Please design the piece that joins a rotor motor to the end of a spray drone's arm.

Datum: motor axis and tube axis; x outboard, z up. The 50 mm carbon tube ends at x -60 and has a 6 mm hole in its top at x -108. Two half straps grip it from below, with M4 screws at x -140 and -75, y ±31.5, their ears 1 mm below the tube's axis. The motor's foot is flat, 112 mm across, at z 31, with M5 threads at ±19, ±19. Its lower bearing (32 mm outside) ends flush there and needs support. The shaft's screw and its 18 mm washer turn below the bearing, down to z 23.4. A lead socket needs a 16 mm hole at x -45.

A nozzle stem hangs from M4 screws at x -10, y ±38, z 10; its flat top reaches from x -28 to 8. Side covers take M3 at z 9: x -122, y ±36, and x -27, y ±52.

Thrust is 340 N up, torque 24 N m at peak. Washed daily. 8,000 a year.

The mount overhangs its straps. With 340 N at x 0, the near strap pulls 340 × 140 / 65 = 732 N, or 366 N on each M4 screw, while the far end presses on the tube with 392 N. That suits a light, deep casting.

I die-cast it in A380 as an upturned tray: a 3 mm top at z 31, with skirts running down to z 1, 2.7 mm thick under the top and 2.2 mm at the rim. A 108 mm round carries the motor and a 72 mm wide neck lies over the tube. Cross ribs at both straps and between them are cut to the tube's radius, so they bear on it. A tapered peg enters the tube's hole and sets the motor upright.

All bosses are cast along the one pull and tapped in a jig. Sharp inside corners where skirts, ribs and bosses meet the top would invite cracks and wear the die, so they have a radius of 1.5 mm. Within the tray, the upright corners between skirts, ribs and bosses are rounded to 2 mm or more. Outside, the corners where the neck and the bosses for the side covers meet the round are still sharp; they need rounding too before the die is cut. Beside the side covers' screws the round's skirt thickens to 4.4 mm, which buries the ends of their threads without a step. The centre hole is 28 mm, which leaves a ledge of almost 2 mm under the bearing's outer ring. Two short ribs beside the nozzle's screws keep the stem from rocking. The ribs and the peg can't stay bare: in the wet, aluminium corrodes where it touches carbon fibre. So the whole casting gets a cathodic dip coat of about 0.02 mm before it is tapped. Powder coat then protects the outside, except the motor's seat, where it would creep and slacken the screws.

CAD program (FreeCAD, mm):

```python
"""Motor mount."""

import math
import FreeCAD as App
import Part
from FreeCAD import Vector

TUBE_D = 50
TUBE_TO = -60
STRAP_Y = 31.5
STRAP_GAP = 1
MOUNT_FROM, MOUNT_HALF, MOUNT_R, MOUNT_TOP, MOUNT_WALL = -153, 36, 54, 31, 3
MOUNT_STRAPS, MOUNT_PEG_X = (-140, -75), -108
POD_SCREW_Z = 9
POD_SCREWS = [(-122, 36), (-27, 52)]
LEAD_HOLE = (-45, 16)
BASE_SCREW = 19
BEARING_D = 32
NOZZLE_X = -10
STEM_TOP = 10
STEM_DEPTH = 18
STEM_EAR_Y = 38
ROOT_R = 1.5  # of the inside corners under the top
X, Y, Z = Vector(1, 0, 0), Vector(0, 1, 0), Vector(0, 0, 1)


def tan(angle):
    return math.tan(math.radians(angle))


def rect(u0, u1, v0, v1):
    return [(u0, v0), (u1, v0), (u1, v1), (u0, v1)]


def corners(points, r, inset, z):
    """Each corner (u, v, radius if not r) of an outline at height z drawn in by inset, as the start, middle and end of its arc."""
    spots = [Vector(p[0], p[1], z) for p in points]
    sense = math.copysign(1, sum(a.cross(b).z for a, b in zip(spots, spots[1:] + spots[:1])))
    out = []
    for k, p in enumerate(spots):
        a, b = (p - spots[k - 1]).normalize(), (spots[(k + 1) % len(spots)] - p).normalize()
        turn = math.atan2(a.cross(b).z, a.dot(b))
        inward = Z.cross(a + b).normalize() * sense
        p = p + inward * (inset / math.cos(turn / 2))
        radius = points[k][2] if len(points[k]) > 2 else r
        radius = max(radius - inset * math.copysign(1, turn * sense), 0.3)
        run = radius * abs(math.tan(turn / 2))
        out.append((p - a * run, p + inward * math.copysign(radius / math.cos(turn / 2) - radius, turn * sense), p + b * run))
    return out


def outline(points, r, inset, z):
    arcs, edges = corners(points, r, inset, z), []
    if (arcs[0][0] - arcs[-1][2]).Length < 1e-5:  # two quarter rounds that meet are one arc
        arcs = [(arcs[-1][0], arcs[0][0], arcs[0][2]), *arcs[1:-1]]
    for (start, middle, end), following in zip(arcs, arcs[1:] + arcs[:1]):
        edges.append(Part.Arc(start, middle, end).toShape())
        if (following[0] - end).Length > 1e-5:
            edges.append(Part.makeLine(end, following[0]))
    return Part.Wire(edges)


def pad(points, start, end, r, draft):
    """An outline extruded from start to end along z; it narrows on the way by the draft angle."""
    return Part.makeLoft([outline(points, r, 0, start), outline(points, r, abs(end - start) * tan(draft), end)], True, True)


def rod(at, way, d, length, draft=0):
    """A round boss or hole from a point; it narrows on the way by the draft angle."""
    if draft:
        return Part.makeCone(d / 2, d / 2 - length * tan(draft), length, Vector(*at), way)
    return Part.makeCylinder(d / 2, length, Vector(*at), way)


def turned(profile):
    """A profile (radius, z) revolved about z."""
    points = [Vector(radius, 0, z) for radius, z in profile]
    return Part.Face(Part.makePolygon(points + points[:1])).revolve(Vector(0, 0, 0), Z, 360)


PITCH = {3: 0.5, 4: 0.7, 5: 0.8, 6: 1, 8: 1.25, 12: 1.75}


def tapped(at, along, size, length):
    return {"at": at, "along": along, "d": round(size - PITCH[size], 1), "depth": length + 3 * PITCH[size] + 0.3 * size, "tap": size, "tap_depth": length}


def drill(part, holes):
    """Cuts tapped holes; depth is to the drill's point."""
    tools = []
    for h in holes:
        r, cone = h["d"] / 2, 0.3 * h["d"]
        mouth = [(h["tap"] / 2, -0.5), (h["tap"] / 2, h["tap_depth"]), (r, h["tap_depth"])]
        tool = turned([(0, -0.5), *mouth, (r, h["depth"] - cone), (0, h["depth"])])
        tool.Placement = App.Placement(Vector(*h["at"]), App.Rotation(Z, h["along"]))
        tools.append(tool)
    return part.cut(tools)


BASE_SCREWS = [(x, y) for x in (-BASE_SCREW, BASE_SCREW) for y in (-BASE_SCREW, BASE_SCREW)]
MOUNT_HOLES = [*[tapped((x, side * STRAP_Y, STRAP_GAP), Z, 4, 14) for x in MOUNT_STRAPS for side in (-1, 1)], *[tapped((NOZZLE_X, side * STEM_EAR_Y, STEM_TOP), Z, 4, 11) for side in (-1, 1)],
               *[tapped((x, side * y, POD_SCREW_Z), Y * -side, 3, 7) for x, y in POD_SCREWS for side in (-1, 1)]]


def room(half, posts):
    """A hollow under the top, from the half of its outline at positive y, round the posts that hang in it; its corners under the top are rounded."""
    whole = [*half, *[(p[0], -p[1], *p[2:]) for p in reversed(half)]]
    hollow = pad(whole, STRAP_GAP, MOUNT_TOP - MOUNT_WALL, 3, 2).cut(posts).Solids[0]
    top = max(hollow.Faces, key=lambda f: f.CenterOfMass.z)
    return hollow.makeFillet(ROOT_R, top.Edges)


def mount_casting():
    under, height = MOUNT_TOP - MOUNT_WALL, MOUNT_TOP - STRAP_GAP
    neck, [(boss_x, _), (pod_x, pod_y)] = rect(MOUNT_FROM, -30, -MOUNT_HALF, MOUNT_HALF), POD_SCREWS
    skirt, motor, (far, near) = MOUNT_HALF - 2.2, MOUNT_R - 2.2, MOUNT_STRAPS
    strap = lambda x, way: [(x + way * 1.5, 26.3), (x + way * 4.2, 29, 1), (x + way * 4.2, skirt)]  # from a strap's rib round its screw's boss to the skirt
    rooms = [[*strap(far, -1), (MOUNT_FROM + 2.2, skirt)],
             [(MOUNT_PEG_X - 1.5, skirt), (boss_x + 4.2, skirt), (boss_x + 4.2, 26, 1), (boss_x - 4.2, 26, 1), (boss_x - 4.2, skirt), *reversed(strap(far, 1))],
             [*strap(near, -1), (MOUNT_PEG_X + 1.5, skirt)],
             [(motor, motor, motor), (-13, motor, 37), (-38, skirt, 2), *reversed(strap(near, 1))]]  # under the motor; the wall thickens at the pod's screws
    posts = []
    for side in (-1, 1):
        posts.append(rod((NOZZLE_X, side * STEM_EAR_Y, STEM_TOP), Z, 8, under - STEM_TOP + 1, -2))
        posts.append(pad(rect(NOZZLE_X - STEM_DEPTH, NOZZLE_X + STEM_DEPTH, side * 26, side * 29), STEM_TOP, under + 1, 1, -1.5))  # keeps the stem from rocking
    drum = rod((0, 0, STRAP_GAP), Z, 2 * MOUNT_R, height, 1).rotated(Vector(0, 0, 0), Z, 180)  # its seam lies inside the neck
    pods = [pad(rect(pod_x - 4.5, pod_x + 4.5, side * 40, side * (pod_y + 0.05)), STRAP_GAP, under, 1.5, 1) for side in (-1, 1)]
    mount = pad(neck, STRAP_GAP, MOUNT_TOP, 3, 1).fuse([drum, *pods]).removeSplitter()
    mount = mount.cut([room(half, posts) for half in rooms])  # ribs and bosses are what stands between them
    mount = mount.cut(rod((TUBE_TO + 1, 0, 0), X * -1, TUBE_D, TUBE_TO - MOUNT_FROM + 2))
    mount = mount.fuse(rod((MOUNT_PEG_X, 0, under + 1), Z * -1, 6, 7, 3))  # clocks the mount on the tube
    return mount.cut([rod((x, y, under), Z, d, MOUNT_WALL, -3) for x, y, d in [(0, 0, BEARING_D - 4), (LEAD_HOLE[0], 0, LEAD_HOLE[1]), *[(x, y, 5.5) for x, y in BASE_SCREWS]]])


result = drill(mount_casting(), MOUNT_HOLES)
Part.show(result)
```
